On the side away from the elbow motor, a robot's forearm turns on a 6803 bearing (17 x 26 x 5 mm) whose inner ring sits on a fixed stub; this plate carries the outer ring and the forearm, with up to 430 N across the bearing. From the elbow's axis, the forearm's pieces offer threads in one plane (below / to the rear) at 62.5 / 1 and 19 for M4, and at 121.5 / ±5 and 107 / ±8 for M3. A retaining ring over the bearing needs six M3 threads on a 34 mm circle, and a cable post needs an M3 thread at 37 mm and a hole for its 3 mm peg at 49.5 mm from the axis, both on a line 64 degrees below the rear horizontal; 300 plates are needed a year.

The bearing sets the thickness: at 5 mm the plate is as thick as the outer ring is wide, so the retaining ring lies flat on both. It is milled from 6061 plate, and the seat is bored 0.01 mm under the bearing's 26 mm for a light press fit. On a projected area of 26 x 5 mm, 430 N is only 3.3 MPa.

A disc of 31 mm radius surrounds the axis, which leaves 18 mm of metal round the seat for the six M3 threads. Below it the plate runs down to the last screws and bulges to the rear, where the M4 screw at 19 mm and the cable post need metal.

The threads for retaining ring and post go right through, so no blind hole has to be tapped in 5 mm. The peg's hole is 3.2 mm, as it only keeps the post from turning. The M3 screws into the forearm are countersunk, and the M4 heads sunk 2.5 mm. The plate ends 126 mm below the axis, which leaves a lip of 1.1 mm below the two lowest countersinks, 6.72 mm wide. With its end at 125 mm the lip would be only 0.14 mm, which breaks out when the edge is deburred.

CAD program (FreeCAD, mm):

```python
"""Forearm idler plate."""

import math
import FreeCAD as App
import Part
from FreeCAD import Vector

X = Vector(1, 0, 0)
FINE_LEAD_IN = 0.3
SEAT_PRESS = 0.01
CLEARANCE = {2: 2.4, 2.5: 2.9, 3: 3.4, 4: 4.5, 5: 5.5, 6: 6.6, 8: 9}
COUNTERBORE = {2: 4.3, 2.5: 5, 3: 6.2, 4: 7.5, 5: 9.5, 6: 11, 8: 14}
SUNK_HEAD = {3: 6.72, 4: 8.96, 8: 17.92}  # diameter
IDLER_BEARING_OUTSIDE = 26
SMALL_LENGTH, SMALL_PROUD = 51, 1
POST_SCREW = 9
POST_PEG = 3.5
PEG_D = 3
ELBOW_POST = (-64, 46)  # on the forearm: degrees from +y toward +z, and radius
FORE_IN, FORE_T, FORE_R, FORE_END = 34.5, 5, 31, -125
FORE_OUT = FORE_IN + FORE_T
PLATE_END = FORE_END - 1  # leaves a lip of 1.1 mm below the lowest countersinks
FORE_EDGE = [(-15, PLATE_END), (-15, -98), (-7, -64), (-24, -16), (FORE_R, 0), (28, -70), (15, -104), (15, PLATE_END)]
IDLER_CAP_PCD = 34
CROSS_TOP = -56
CROSS_T = 13
J5_REAR = CROSS_TOP - CROSS_T
J5_FACE = J5_REAR - SMALL_LENGTH
J5_FRONT = J5_FACE + SMALL_PROUD
FORE_LUG = (8, -107)


def sin(degrees):
    return math.sin(math.radians(degrees))


def cos(degrees):
    return math.cos(math.radians(degrees))


def polar(r, angles):
    return [(r * cos(a), r * sin(a)) for a in angles]


def at_x(x, points):
    return [Vector(x, y, z) for y, z in points]


IDLER_CAP_SCREWS = at_x(FORE_OUT, polar(IDLER_CAP_PCD / 2, range(0, 360, 60)))
CROSS_SCREWS = at_x(FORE_OUT, [(y, CROSS_TOP - CROSS_T / 2) for y in (1, 19)])
J5_EAR_SCREWS = at_x(FORE_OUT, [(y, (J5_FRONT + FORE_END) / 2 + 0.5) for y in (-5, 5)])
FORE_SHELL_SCREWS = at_x(FORE_OUT, [(y, FORE_LUG[1]) for y in (-FORE_LUG[0], FORE_LUG[0])])


def bore(point, d, depth, lead_in=0):
    """A bore that opens toward +x at that point."""
    tools = [Part.makeCylinder(d / 2, depth, point - X * depth, X)]
    if lead_in:
        tools.append(Part.makeCone(d / 2, d / 2 + lead_in, lead_in, point - X * lead_in, X))
    return tools


def clear(points, d, sunk=0):
    """Clearance holes through the plate, with counterbores of depth sunk or else with countersinks."""
    tools = []
    for p in points:
        tools += bore(p, CLEARANCE[d], FORE_T, 0 if sunk else (SUNK_HEAD[d] - CLEARANCE[d]) / 2)
        if sunk:
            tools += bore(p, COUNTERBORE[d], sunk)
    return tools


def post_holes(angle, r):
    """For the screw and the peg of that tie post."""
    screw, peg = at_x(FORE_OUT, [(s * cos(angle), s * sin(angle)) for s in (r - POST_SCREW, r + POST_PEG)])
    return bore(screw, 3, FORE_T) + bore(peg, PEG_D + 0.2, FORE_T)


def rounded(before, corner, after, radius):
    """Start, middle and end of the arc that rounds a corner."""
    a = (before - corner).normalize()
    b = (after - corner).normalize()
    half = a.getAngle(b) / 2
    middle = (a + b).normalize()
    reach = radius / math.tan(half)
    return corner + a * reach, corner + middle * (radius / math.sin(half) - radius), corner + b * reach


def forearm_outline():
    edge = at_x(0, FORE_EDGE)
    arcs = [rounded(edge[i - 1], edge[i], edge[i + 1], 40) for i in (1, 2)]

    # hollow corner between the left edge and the round end
    radius = 14
    along = (edge[3] - edge[2]).normalize()
    outward = X.cross(along)
    off = edge[2].dot(outward) + radius
    centre = outward * off - along * math.sqrt((FORE_R + radius) ** 2 - off ** 2)
    start = centre - outward * radius
    end = centre * (FORE_R / (FORE_R + radius))
    middle = centre + (start + end - centre * 2).normalize() * radius
    arcs.append((start, middle, end))

    # round end, to where the right edge leaves it
    down = (edge[5] - edge[4]).normalize()
    leave = edge[4] - down * (2 * edge[4].dot(down))
    arcs.append((end, Vector(0, 0, FORE_R), leave))

    arcs += [rounded(edge[i - 1], edge[i], edge[i + 1], 40) for i in (5, 6)]

    edges, last = [], edge[0]
    for start, middle, end in arcs:
        if (start - last).Length > 1e-6:
            edges.append(Part.LineSegment(last, start).toShape())
        edges.append(Part.Arc(start, middle, end).toShape())
        last = end
    edges.append(Part.LineSegment(last, edge[7]).toShape())
    edges.append(Part.LineSegment(edge[7], edge[0]).toShape())
    return Part.Face(Part.Wire(edges))


plate = forearm_outline().translated(X * FORE_IN).extrude(X * FORE_T)
holes = bore(Vector(FORE_OUT, 0, 0), IDLER_BEARING_OUTSIDE - SEAT_PRESS, FORE_T, FINE_LEAD_IN)  # seat of the 6803 bearing
for p in IDLER_CAP_SCREWS:
    holes += bore(p, 3, FORE_T)
holes += clear(CROSS_SCREWS, 4, 2.5)
holes += clear(J5_EAR_SCREWS + FORE_SHELL_SCREWS, 3)
holes += post_holes(*ELBOW_POST)

result = plate.cut(holes)
Part.show(result)
```
